- Roof and side walls of the battery's compartment on a robot's deck. IP54 with its neighbours; its foot and its seam with the shelf are bedded in a sealant that stays soft.
- Datum: front edge, centreline, deck surface.
- Six pillars, 75 mm high, stand 57, 217 and 377 mm back, 94 mm to each side. M4 studs enter their tops from above.
- A 3 mm shelf with electronics lies on top and is carried by the pillars.
- M3 screw tips come through the shelf. Near the edges they lie at (37.3, ±95), (83.5, 97), (124.5, 97), (105.5, −97), (124.5, −97), (77, −86.5), (384.3, ±40) and (384.3, ±60); many more lie further in.
- Cables rise through a 45 mm hole in the shelf at (76, 0).
- A 250 × 166 × 70 mm battery slides in from the rear. The door's foam seals on the rear edges, 394 mm back.
- A separate plate closes the front.
- Lugs on the deck stand 110.2 mm to each side.
- 40 a year.

A hood needs only two long folds, so I cut it from 1.5 mm sheet and bend it, with no tool to pay for. 5052 takes the 2 mm inside bends and welds well, which matters because the front plate is welded in all round to keep rain out.

The hood is 394 mm long and 220 mm wide, a sliding fit between the lugs. At 76.5 mm high, its roof lies on the 75 mm pillars and is clamped under the shelf through six 4.5 mm holes. The pillars carry the shelf, not the thin walls.

The shelf already closes the top, so the roof is only a rim 26 mm wide round a 342 × 168 mm opening. Cables and most screw tips pass through that. Eleven tips fall on the rim, and each gets a 7 mm hole; the one at (77, −86.5) breaks 1 mm into the opening and is a notch. The rear stays open for the battery.

CAD program (build123d, mm):

```python
"""Battery case. x runs rearward and z up; the front edge lies at x = -72, the deck surface at z = 237."""

import math
from build123d import *

CLEARANCE = {2: 2.4, 2.5: 2.9, 3: 3.4, 4: 4.5, 5: 5.5, 6: 6.6, 8: 9}
HEAD = {2: 3.8, 2.5: 4.5, 3: 5.5, 4: 7, 5: 8.5, 6: 10, 8: 13, 10: 16}
TYRE_D = 300
AXLE_Z = TYRE_D / 2
HULL_TOP = 83
DECK_T = 4
DECK_END = 322
DECK_Z = AXLE_Z + HULL_TOP + DECK_T
CASE_Y, CASE_T, CASE_BEND, CASE_RIM, PANEL_T = 110, 1.5, 2, 26, 3
BATTERY_CASE, BATTERY_PILLAR = (-72, DECK_END), 75
SHELF_T = 3
SHELF_Z = DECK_Z + BATTERY_PILLAR + CASE_T + SHELF_T
ELECTRONICS_CASE = (-30, 320)
PILLARS = [(x, y) for x in (-15, 145, 305) for y in (-94, 94)]
LUG_X, LUG, FRONT_LUGS_Y = 135, (30, 9, 10), (-85, 85)
PANEL_LUGS_Y = (-50, 50)
COMPUTER, COMPUTER_AT = (110, 76, 30), (225, -40)
SERVO_DRIVE, SERVO_DRIVES_AT = (44, 62, 24), [(x, y) for x in (86, 138) for y in (-46, 46)]
FUSE_BLOCK = (72, 34, 16)
FUSE_BLOCK_AT = (32, 66)
BUS_BAR = (72, 12, 16)
BUS_BAR_AT = (43, -66)
TURRET_BOARD_AT = (5, -62)
MAIN_BOARD_AT = (225, 48)
MAIN_BOARD_HOLES = (92, 68)
DRIVER_HOLES = 49
Z = Vector(0, 0, 1)
DOWN = (Align.CENTER, Align.CENTER, Align.MAX)
CUT = Mode.SUBTRACT


def at(point, way=Z):
    """A place whose z points along way: out of a hole, or toward a screw's head."""
    return Location(Plane(origin=point, z_dir=way))


def spots(points, z, way=Z):
    return [at((x, y, z), way) for x, y in points]


def grid(long, wide, centre=(0, 0)):
    return [(centre[0] + i * long / 2, centre[1] + k * wide / 2) for i in (-1, 1) for k in (-1, 1)]


def raised(places, by):
    return [p * Pos(0, 0, by) for p in places]


def within(frame, places):
    return [frame * p for p in places]


def outline(points, radius=0):
    """A polygon; a point's third value, or else radius, rounds its corner."""
    twice_area = sum(a[0] * b[1] - a[1] * b[0] for a, b in zip(points, points[1:] + points[:1]))
    with BuildSketch() as sketch:
        Polygon(*[p[:2] for p in points][::1 if twice_area > 0 else -1], align=None)
        for p in points:
            if r := p[2] if len(p) > 2 else radius:
                fillet(sketch.vertices().sort_by_distance((p[0], p[1], 0))[0], r)
    return sketch.sketch


def oblong(x0, x1, y0, y1, radius=0):
    return outline([(x0, y0), (x1, y0), (x1, y1), (x0, y1)], radius)


def layer(sketch, z0, z1, mode=Mode.ADD, plane=Plane.XY):
    """Extrudes the sketch from z0 to z1 above the plane."""
    extrude(plane.offset(z0) * sketch, amount=z1 - z0, dir=plane.z_dir, mode=mode)


def drill(places, d, depth):
    with Locations(*places):
        Cylinder(d / 2, depth, align=DOWN, mode=CUT)


def clear(places, size, depth, counterbore=0):
    drill(places, CLEARANCE[size], depth)
    if counterbore:
        drill(places, math.ceil(2 * HEAD[size] + 0.6) / 2, counterbore)


ALONG_X = Plane.YZ  # sketches on it read (y, z)


def unit_screws(size, z=0):
    return spots(grid(size[0] - 10, size[1] + 7), z)


LUGS = [Pos(LUG_X, s * (CASE_Y + 0.2 + LUG[1] / 2), 0) for s in (-1, 1)]
LUG_SCREWS = spots([(-10, 0), (10, 0)], 0)
PANEL_LUGS = [Pos(ELECTRONICS_CASE[1] - PANEL_T - 0.2 - LUG[1] / 2, y, 0) * Rot(0, 0, 90) for y in PANEL_LUGS_Y]  # on the shelf, near its rear edge
SHELF_LUGS = LUGS + PANEL_LUGS + [Pos(ELECTRONICS_CASE[0] - 0.2 - LUG[1] / 2, y, 0) * Rot(0, 0, 90) for y in FRONT_LUGS_Y]


def case_face(top, bottom, inset):
    r = CASE_BEND + CASE_T - inset
    return outline([(inset - CASE_Y, bottom, 0), (inset - CASE_Y, top - inset, r), (CASE_Y - inset, top - inset, r), (CASE_Y - inset, bottom, 0)])


def make_case(ends, top, bottom):
    """A hood that is folded from sheet and stands on the lower edges of its walls; the front plate is welded into it."""
    with BuildPart() as case:
        layer(case_face(top, bottom, 0) - case_face(top, bottom, CASE_T), *ends, plane=ALONG_X)
        layer(oblong(ends[0] + CASE_RIM, ends[1] - CASE_RIM, CASE_RIM - CASE_Y, CASE_Y - CASE_RIM, 10), top - CASE_T, top, CUT)
        clear(spots(PILLARS, top), 4, CASE_T)
    return case.part


MAIN_BOARD_PLACE, TURRET_BOARD = Pos(*MAIN_BOARD_AT, SHELF_Z) * Rot(0, 0, 180), Pos(*TURRET_BOARD_AT, SHELF_Z) * Rot(0, 0, 90)
FUSE_BLOCK_PLACE, BUS_BAR_PLACE = Pos(*FUSE_BLOCK_AT, SHELF_Z) * Rot(0, 0, 90), Pos(*BUS_BAR_AT, SHELF_Z) * Rot(0, 0, -90)
SERVO_DRIVE_PLACES = [Pos(x, y, SHELF_Z) * Rot(0, 0, 180 * (y < 0)) for x, y in SERVO_DRIVES_AT]
SHELF_UNITS = [("Computer", COMPUTER, Pos(*COMPUTER_AT, SHELF_Z)), ("Fuse block", FUSE_BLOCK, FUSE_BLOCK_PLACE), ("Bus bar", BUS_BAR, BUS_BAR_PLACE), *[("Servo drive", SERVO_DRIVE, p) for p in SERVO_DRIVE_PLACES]]


def shelf_threads():
    units = [place * hole for _, size, place in SHELF_UNITS for hole in unit_screws(size)]
    boards = within(MAIN_BOARD_PLACE, spots(grid(*MAIN_BOARD_HOLES), 0)) + within(TURRET_BOARD, spots(DRIVER_SCREWS, 0))
    return units + boards + [Pos(0, 0, SHELF_Z) * lug * p for lug in SHELF_LUGS for p in LUG_SCREWS]


DRIVER_SCREWS = [(-DRIVER_HOLES / 2, 0), (DRIVER_HOLES / 2, 0)]

over_rim = [p for p in shelf_threads() if CASE_Y - CASE_RIM < abs(p.position.Y) < CASE_Y or p.position.X > BATTERY_CASE[1] - CASE_RIM]
with BuildPart() as case:
    add(make_case(BATTERY_CASE, SHELF_Z - SHELF_T, DECK_Z))
    drill(raised(over_rim, -SHELF_T), 7, CASE_T)  # room for the tips of the shelf's screws

result = case.part
```
